This part closes the top of a cheap camera quadcopter's X-shaped frame; 100,000 a year. Datum: craft centre, z = 0 at the seam with the lower shell. Rotor axes stand at (±76, ±76). The lower shell's edge has a 13.5 mm radius round each axis and narrows to 17 mm along the arm.

On each arm, measured inboard from the axis:
- 0 mm: 16.5 mm gear. Blades above it sweep down to z = 9.7.
- 10 mm: 5 mm pinion; its shaft ends at z = 4.6. Owners must be able to pick hair out of the gears.
- 12.8 mm, and 2.8 mm anticlockwise from the arm's middle line: open top of the motor's wire duct. The wires must stay out of the pinion.
- 18 and 67 mm: 1.7 mm screws from below.
- 43.5 mm: light board, top at z = -2.2, to be held down.

The drive carrier's ears, 10 mm either side of the axis, need pressing down at z = 0.

In the middle, board sockets reach z = 4.9. Canopy screw towers, 5.4 mm across, reach z = 3 at (0, 49.5) and (±12, -47). The canopy's edge stands on this part, also at z = 3. The slide switch's pins reach z = 3.6 at x = 17.4, y = -2.5, 0 and 2.5. A 6 x 6 x 3 mm foam on the barometer at (-7.3, 8.3) needs backing at z = 4.45.

A thin, open shell in this number is an ABS moulding, 0.9 mm thick, with everything drawn along z. Each arm's roof rises in two facets to a 4 mm ridge at z = 6, which stiffens it far more than a flat strip would.

The pods rise to 8.2 mm, 1.5 mm under the blades. Their oval openings, 22.6 x 18.6 mm, show the whole gear mesh for cleaning and let a 16.5 mm gear out.

Inside, bosses with 1.35 mm pilots meet the screws at z = 0. Ribs 10 mm either side of each axis press on the carrier's ears, and a 3 x 1.1 mm post reaches down to z = -2.2 to hold each light board.

Four windows in the central deck let the sockets and their wires stand up and the three canopy towers pass. The bands left between the windows tie the arms together. Slanted slots pierce the arm roofs.

The model, in CadQuery:

```python
"""Upper shell. On an arm, u runs outward from the rotor axis, so inboard places are negative, and v runs across the arm."""

import math
import cadquery as cq

WALL, TOP_WALL = 1.0, 0.9  # the thinner one for upper shell and canopy
DRAFT = 0.6  # of bosses and ribs
SPACING = 152  # from rotor to rotor
ARM = SPACING / math.sqrt(2)
ARM_ANGLES = (135, 45, -45, -135)
PILOT_D = 1.35
BOSS_D = 3.6
LEAD_IN = 0.3
POD_R, NECK_W, FLANK_R = 13.5, 17, 150
WAIST_R = 20
NECK_U = -math.sqrt((FLANK_R + POD_R) ** 2 - (FLANK_R + NECK_W / 2) ** 2)
RIDGE_W, RIDGE_FLARE_U, RIDGE_POD_R = 4, -54, 9.5
VENT_U, VENT_PITCH, VENT_W, VENT_SLANT = -34.5, 6.5, 1.2, 55
VENTS = ((4.5, 1.9), (4.4, 1.9), (4.6, 2.3), (5, 2.9), (5.4, 4), (6.2, 5.4))  # v and length of each
RIM_H, RIM_IN = 1.8, 0.15
BAND_H, BAND_IN = 2.8, 1.4  # bevel along the edge
RIDGE_H, CROWN_H = 6, 8.2
CROWN_R, CROWN_NOSE_R, CROWN_NOSE_U, CROWN_LEAN = 11.2, 5.6, -20.4, 6
RAMP_U, RAMP_ANGLE, CROWN_BLEND = -15, 9, 0.7
OPENING_U, OPENING_A, OPENING_B = -2.2, 11.3, 9.3  # oval over the gears
DIMPLE_U, DIMPLE_D, DIMPLE_DEPTH = -31, 2.4, 0.15
DECK_H, DECK_IN = 3, 0.3  # ledge that the canopy stands on
DECK_WINDOWS = (  # right halves
    ((11.5, 30), (11, 39), (5, 53.5)),
    ((18.6, 10.8), (18, 19), (15, 26)),
    ((19, -4), (18, -19), (15, -26.2)),
    ((15.5, -30.2), (21, -43), (19, -50), (3, -60)),
)
PIN_SLOT, PIN_SLOT_Y = (10, 2.4), -1.2  # clears the slide switch's pins, under the canopy
PIP_D = 3.6  # stub of the sprue, under the canopy
SHIELD, SHIELD_AT, SHIELD_TURN = (0.9, 3.4), (-13.45, 3.1), -22  # rib that shuts the motor's wires off from the pinion
CLAMP_V = 10  # ribs that press on the carrier's ears
FLOOR_Z = -5
TAIL_SCREW_U, ROOT_SCREW_U = -18, -67
CANOPY_PLAN = ((7.2, 57), (14.5, 40), (16.8, 36), (21.5, 19), (25.8, 8), (30, -12), (27, -34), (22, -52), (4, -63.8))
LIGHT_U = -43.5
LIGHT_BOARD = (17, 5, 0.8)
LIGHT_Z = FLOOR_Z + WALL
LIGHT_TOP, LIGHT_POST = LIGHT_Z + WALL + LIGHT_BOARD[2], (3, 1.1)  # a post of the upper shell holds each light down
SWITCH_X = 17.4
BARO_AT, BARO_FOAM, BARO_PAD_Z = (-7.3, 8.3), (6, 6, 3), 4.45  # the upper shell presses the foam on the sensor's port


def tan(angle):
    return math.tan(math.radians(angle))


def turned(x, y, angle):
    c, s = math.cos(math.radians(angle)), math.sin(math.radians(angle))
    return x * c - y * s, x * s + y * c


def on_arm(angle, u, v=0, z=0, turn=0):
    return cq.Location(cq.Vector(*turned(ARM + u, v, angle), z), cq.Vector(0, 0, 1), angle + turn)


def on_arms(u=0, v=0, z=0, turn=0):
    return [on_arm(angle, u, v, z, turn) for angle in ARM_ANGLES]


def copies(shape, places):
    return cq.Compound.makeCompound([shape.moved(place) for place in places])


def both_sides(half):
    """A whole plan from its right half."""
    return [*half, *((-x, y) for x, y in reversed(half))]


def drawn_in(points, by):
    """The polygon with each side moved inward."""
    points = [cq.Vector(*p) for p in points]
    ways = [(b - a).normalized() for a, b in zip(points, points[1:] + points[:1])]
    hand = math.copysign(1, sum(a.cross(b).z for a, b in zip(points, points[1:] + points[:1])))
    corners = [p + (ways[i] - ways[i - 1]) * (by * hand / ways[i - 1].cross(ways[i]).z) for i, p in enumerate(points)]
    return [(c.x, c.y) for c in corners]


def flat_plan(points, z):
    return cq.Wire.makePolygon([cq.Vector(x, y, z) for x, y in points], close=True)


def peg(d, z0, z1, draft=DRAFT):
    """A round boss or core pin, d across at z0, that narrows towards z1."""
    height = abs(z1 - z0)
    return cq.Solid.makeCone(d / 2, d / 2 - height * tan(draft), height, cq.Vector(0, 0, z0), cq.Vector(0, 0, z1 - z0))


def pilot(z0, z1, d=PILOT_D):
    """A cored hole from its mouth at z0, with a lead-in."""
    way = math.copysign(LEAD_IN, z1 - z0)
    profile = [(0, z0), (d / 2 + LEAD_IN, z0), (d / 2, z0 + way), (d / 2, z1), (0, z1)]
    return cq.Workplane("XZ").polyline(profile).close().revolve(360, (0, 0, 0), (0, 1, 0)).val()


def rib(x0, x1, y0, y1, z0, z1, draft=DRAFT):
    """A block that narrows from z0 towards z1."""
    root = ((x0, y0), (x1, y0), (x1, y1), (x0, y1))
    return cq.Solid.makeLoft([flat_plan(root, z0), flat_plan(drawn_in(root, abs(z1 - z0) * tan(draft)), z1)], True)


def arm_half_width(u):
    return NECK_W / 2 + FLANK_R - math.sqrt(FLANK_R**2 - (u - NECK_U) ** 2)


def cross_plan(z, waist, root, flare, pod, tip):
    """The edges of a four-armed outline through the points of one flank: tangent arcs, or a line from root to flare where these are level."""
    edges = []
    for angle in ARM_ANGLES:
        at = lambda x, y: cq.Vector(*turned(x, y, angle), z)
        edges.append(cq.Edge.makeThreePointArc(at(root.x, root.y), at(waist.x, waist.y), at(root.y, root.x)))
        edges.append(cq.Edge.makeThreePointArc(at(pod.x, pod.y), at(tip, 0), at(pod.x, -pod.y)))
        for side in (1, -1):
            a, b, c = (at(p.x, side * p.y) for p in (root, flare, pod))
            outer = cq.Edge.makeTangentArc(c, cq.Vector(*turned(-pod.y, side * (pod.x - ARM), angle)), b)
            inner = cq.Edge.makeLine(b, a) if root.y == flare.y else cq.Edge.makeTangentArc(b, outer.tangentAt(1), a)
            edges += [outer, inner]
    return edges


def cone_side(low, high):
    """The conical face between two arcs about the same upright axis."""
    centre = low.arcCenter()
    start, end = low.startPoint() - centre, low.endPoint() - centre
    first = start if start.cross(low.tangentAt(0)).z > 0 else end
    sweep = math.degrees(low.Length() / low.radius())
    cone = cq.Solid.makeCone(
        low.radius(),
        high.radius(),
        high.arcCenter().z - centre.z,
        cq.Vector(0, 0, 0),
        cq.Vector(0, 0, 1),
        sweep,
    )
    place = cq.Location(centre, cq.Vector(0, 0, 1), math.degrees(math.atan2(first.y, first.x)))
    return cq.Workplane(obj=cone.moved(place)).faces("%CONE").val()


def edge_plan(z, inset):
    """The frame's outline, drawn in by inset."""
    centre, axis = cq.Vector(ARM + NECK_U, NECK_W / 2 + FLANK_R), cq.Vector(ARM, 0)
    diagonal = cq.Vector(1, 1).normalized()
    along = centre.dot(diagonal)
    waist_centre = diagonal * (along - math.sqrt((FLANK_R - WAIST_R) ** 2 - centre.Length**2 + along**2))
    root, pod = (centre + (p - centre).normalized() * (FLANK_R + inset) for p in (waist_centre, axis))
    flare = cq.Vector(ARM + RIDGE_FLARE_U, arm_half_width(RIDGE_FLARE_U))
    flare = centre + (flare - centre).normalized() * (FLANK_R + inset)
    return cross_plan(z, waist_centre - diagonal * (WAIST_R + inset), root, flare, pod, ARM + POD_R - inset)


def ridge_plan(z, inset):
    half, r = RIDGE_W / 2 - inset, RIDGE_POD_R - inset
    flare_r = (RIDGE_FLARE_U**2 + half**2 - r**2) / (2 * (r - half))
    pod = cq.Vector(ARM, 0) + cq.Vector(RIDGE_FLARE_U, half + flare_r).normalized() * r
    waist = cq.Vector(1, 1) * (half + WAIST_R * (1 - math.sqrt(0.5)))
    return cross_plan(z, waist, cq.Vector(half + WAIST_R, half), cq.Vector(ARM + RIDGE_FLARE_U, half), pod, ARM + r)


def hull_plan(z, inset):
    return flat_plan(drawn_in(both_sides(CANOPY_PLAN), inset), z)


def arm_roofs(wall=0):
    """The arms above the seam: rim, bevel and two facets up to the ridge. With wall: the room inside."""
    seam = edge_plan(-wall, 0.9 * wall)
    rim = edge_plan(RIM_H - 0.45 * wall, RIM_IN + wall)
    band = edge_plan(BAND_H - 0.9 * wall, BAND_IN + 0.55 * wall)
    ridge = ridge_plan(RIDGE_H - wall, 0.3 * wall)
    faces = [cq.Face.makeFromWires(cq.Wire.assembleEdges(plan)) for plan in (seam, ridge)]
    faces += [cone_side(a, b) for a, b in zip(seam + rim, rim + band)]
    faces += [cq.Face.makeRuledSurface(a, b) for a, b in zip(band, ridge)]
    return cq.Solid.makeSolid(cq.Shell.makeShell(faces)).fix()


def crown_plan(z, wall):
    grow = (CROWN_H - z) * tan(CROWN_LEAN) - wall
    slant = math.degrees(math.asin((CROWN_R - CROWN_NOSE_R) / -CROWN_NOSE_U))
    big, small = CROWN_R + grow, CROWN_NOSE_R + grow
    ax, ay = turned(0, big, slant)
    bx, by = turned(0, small, slant)
    bx += CROWN_NOSE_U
    return (
        cq.Workplane(origin=(0, 0, z))
        .moveTo(ax, -ay)
        .threePointArc((big, 0), (ax, ay))
        .lineTo(bx, by)
        .threePointArc((CROWN_NOSE_U - small, 0), (bx, -by))
        .close()
    )


def pod_crown(wall):
    """The teardrop over a drive, with a ramp down to the arm."""
    top, reach = CROWN_H - wall, 2 * CROWN_R
    rise = reach * tan(RAMP_ANGLE)
    above_ramp = (
        cq.Workplane("XZ")
        .polyline([(RAMP_U - reach, top - rise), (RAMP_U + reach, top + rise), (RAMP_U - reach, top + rise)])
        .close()
        .extrude(reach, both=True)
    )
    crown = crown_plan(RIM_H - wall, wall).extrude(CROWN_H - RIM_H, taper=CROWN_LEAN).cut(above_ramp)
    if not wall:
        ramp_top = cq.Vector(RAMP_U, 0, CROWN_H)
        crown = (
            crown.edges()
            .filter(lambda e: e.BoundingBox().zmin > RIM_H + 1 and (e.Center() - ramp_top).Length > 1)
            .fillet(CROWN_BLEND)
        )
    return crown.val()


def upper_skin(wall=0):
    hull = cq.Solid.makeLoft([hull_plan(-wall, DECK_IN + wall), hull_plan(DECK_H - wall, DECK_IN + RIM_IN + wall)], True)
    return cq.Workplane(obj=arm_roofs(wall)).union(hull).union(copies(pod_crown(wall), on_arms()))


def vent_plan():
    plan = cq.Workplane()
    for k, (v, length) in enumerate(VENTS):
        for side in (1, -1):
            places = on_arms(VENT_U - k * VENT_PITCH, side * v, turn=side * VENT_SLANT)
            plan = plan.pushPoints(places).slot2D(length, VENT_W)
    return plan


def make_upper_shell():
    screws = on_arms(TAIL_SCREW_U) + on_arms(ROOT_SCREW_U)
    clamps = on_arms() + on_arms(turn=180)
    shield = rib(-SHIELD[0] / 2, SHIELD[0] / 2, -SHIELD[1] / 2, SHIELD[1] / 2, CROWN_H, 0)
    fittings = (
        cq.Workplane(obj=copies(peg(BOSS_D + 0.2, CROWN_H, 0), screws))
        .union(copies(rib(-0.55, 0.55, CLAMP_V, POD_R, CROWN_H, 0), clamps))
        .union(peg(BARO_FOAM[0] + 1, CROWN_H, BARO_PAD_Z).translate(cq.Vector(*BARO_AT, 0)))
        .union(copies(shield, on_arms(*SHIELD_AT, turn=SHIELD_TURN)))
        .intersect(upper_skin(TOP_WALL / 2))
    )

    post = rib(-LIGHT_POST[0] / 2, LIGHT_POST[0] / 2, -LIGHT_POST[1] / 2, LIGHT_POST[1] / 2, RIDGE_H - TOP_WALL / 2, LIGHT_TOP)
    shell = (
        upper_skin()
        .cut(upper_skin(TOP_WALL))
        .union(fittings)
        .union(copies(post, on_arms(LIGHT_U)))
        .union(peg(PIP_D, RIDGE_H - WALL / 2, CROWN_H, 3))
    )

    openings = (
        cq.Workplane(origin=(0, 0, RIDGE_H - WALL / 2))
        .pushPoints(on_arms(OPENING_U))
        .ellipse(OPENING_A, OPENING_B)
        .extrude(CROWN_H)
    )
    shell = shell.cut(openings).cut(vent_plan().extrude(CROWN_H))
    for window in DECK_WINDOWS:
        shell = shell.cut(cq.Workplane().polyline(both_sides(window)).close().extrude(CROWN_H).edges("|Z").fillet(2))
    shell = shell.cut(cq.Workplane().center(SWITCH_X, PIN_SLOT_Y).slot2D(*PIN_SLOT, 90).extrude(CROWN_H))

    dimple = cq.Solid.makeCone(DIMPLE_D / 2 - 0.4, DIMPLE_D / 2, 2 * DIMPLE_DEPTH)
    shell = shell.cut(copies(dimple, on_arms(DIMPLE_U, z=RIDGE_H - DIMPLE_DEPTH)))
    for u, roof in ((TAIL_SCREW_U, CROWN_H + (TAIL_SCREW_U - RAMP_U) * tan(RAMP_ANGLE)), (ROOT_SCREW_U, RIDGE_H)):
        shell = shell.cut(copies(pilot(0, roof - WALL), on_arms(u)))
    return shell


result = make_upper_shell()
```
